This is the skin behind the arm of an outdoor cart: it closes the body between the nose and a sloping panel. It sees sun, rain and a hand's 50 N.

Datum: front axle (y, rearward), centreline, ground (z).
- Nose: ends at y 4. Its top there is at z 532, its sides are 600 mm apart and its upper edges are rounded to 32 mm. The surfaces must run on.
- Two supports under the nose reach to y 18, with their tops 3 mm below the surface.
- Side panels: end at z 446, 600 mm apart.
- Sloping panel: bonded to the front of this piece. Its back leans rearward 26° from upright, passes through y 121 at z 532, and starts at z 566.
- Arm collar: needs a round opening of 222 mm, centred at y 4.
- One screw per side is reached through the skin at y 27, z 464, by a slot of 28 × 16 mm.

Seams are 0.6 mm wide. We build 20 carts a year.

A large, thin, curved skin at 20 a year suits vacuum forming, whose mould is cheap. ASA keeps its strength and colour in sunlight. The wall is 3 mm, so the deck lies level with the nose on the two supports.

The sides lean in by 1° toward the top, so that the skin leaves its mould. Beside upright sides on the nose, the deck lies up to 0.9 mm inside them at the seam, at z 500, and the surfaces don't run on there. The nose's designer is therefore asked to lean the nose's sides in by the same 1° from z 446 upward, 0.9 mm at z 500, before the moulds are made; the deck is drawn to meet them so. The nose's upper screw covers reach from z 438 to 466, across the line where the lean begins, and must follow it, or their upper ends stand 0.35 mm proud. The upper edges take the nose's 32 mm radius. At the rear the deck sweeps up through a 45 mm cove, which forms without thinning as a sharp corner would and leaves no ledge for water. The upstand leans 26° and ends at z 583. The sloping panel starts at 566, so about 19 mm of slope is left for the bond.

The half-round opening of 111 mm radius and the two slots are routed after forming. Front and lower edges are trimmed 0.3 mm short of the seam lines, half of each gap.

CAD program (CadQuery, mm):

```python
"""Rear deck."""

import math
import cadquery as cq

WALL = 3
SEAM_GAP = 0.6
SEAM_Y, SEAM_Z = 4, 446
BODY_HALF = 300
DECK_Z = 532
DECK_EDGE_R = 32
DRAFT = 1
WELL_R = 104
WELL_LIP_R = 6
PANEL_Y, PANEL_LEAN, COVE_R, UPTURN_Z = 121, 26, 45, 583
SCREW_SLOTS = {"deck": (27, 464, 28, 16)}  # the flush covers over the shells' screws: y, z, length, width
ARM_Y = SEAM_Y


def cos(a):
    return math.cos(math.radians(a))


def tan(a):
    return math.tan(math.radians(a))


def block(x0, x1, y0, y1, z0, z1):
    return cq.Workplane("XY", origin=(x0, y0, z0)).box(x1 - x0, y1 - y0, z1 - z0, centered=False)


def panel_y(z):
    return PANEL_Y + (z - DECK_Z) * tan(PANEL_LEAN)


def deck_body(inset):
    """The rear deck, which sweeps up behind the arm."""
    shift, top, foot = inset / cos(PANEL_LEAN), UPTURN_Z + 60, SEAM_Z - 30
    half = [BODY_HALF - inset - (z - SEAM_Z) * tan(DRAFT) for z in (foot, top)]
    cove = (panel_y(DECK_Z - inset) + shift, DECK_Z - inset)
    front = (
        cq.Workplane("XZ")
        .polyline([(half[0], foot), (half[1], top), (-half[1], top), (-half[0], foot)])
        .close()
        .extrude(400, both=True)
    )
    return (
        cq.Workplane("YZ")
        .polyline([(SEAM_Y - 30, foot), (260, foot), (260, top), (panel_y(top) + shift, top), cove, (SEAM_Y - 30, DECK_Z - inset)])
        .close()
        .extrude(400, both=True)
        .edges(cq.selectors.NearestToPointSelector((0, *cove)))
        .fillet(COVE_R + inset)
        .intersect(front)
        .edges()
        .filter(lambda e: abs(e.Center().x) > 200 and DECK_Z - 10 < e.Center().z < top - 1 and e.Center().y < 200)
        .fillet(DECK_EDGE_R - inset)
    )


def well_cut():
    return cq.Workplane("XY", origin=(0, ARM_Y, DECK_Z - 50)).circle(WELL_R + WELL_LIP_R + 1).extrude(100)


def screw_slot(name):
    y, z, length, width = SCREW_SLOTS[name]
    x = BODY_HALF - (z - SEAM_Z) * tan(DRAFT)
    return cq.Workplane("YZ", origin=(x, y, z)).slot2D(length, width).extrude(2 * WALL, both=True)


slot = screw_slot("deck")

result = (
    deck_body(0)
    .cut(deck_body(WALL))
    .intersect(block(-400, 400, SEAM_Y + SEAM_GAP / 2, panel_y(UPTURN_Z), SEAM_Z + SEAM_GAP / 2, 700))
    .cut(well_cut())
    .cut(slot)
    .cut(slot.mirror("YZ"))
)
```
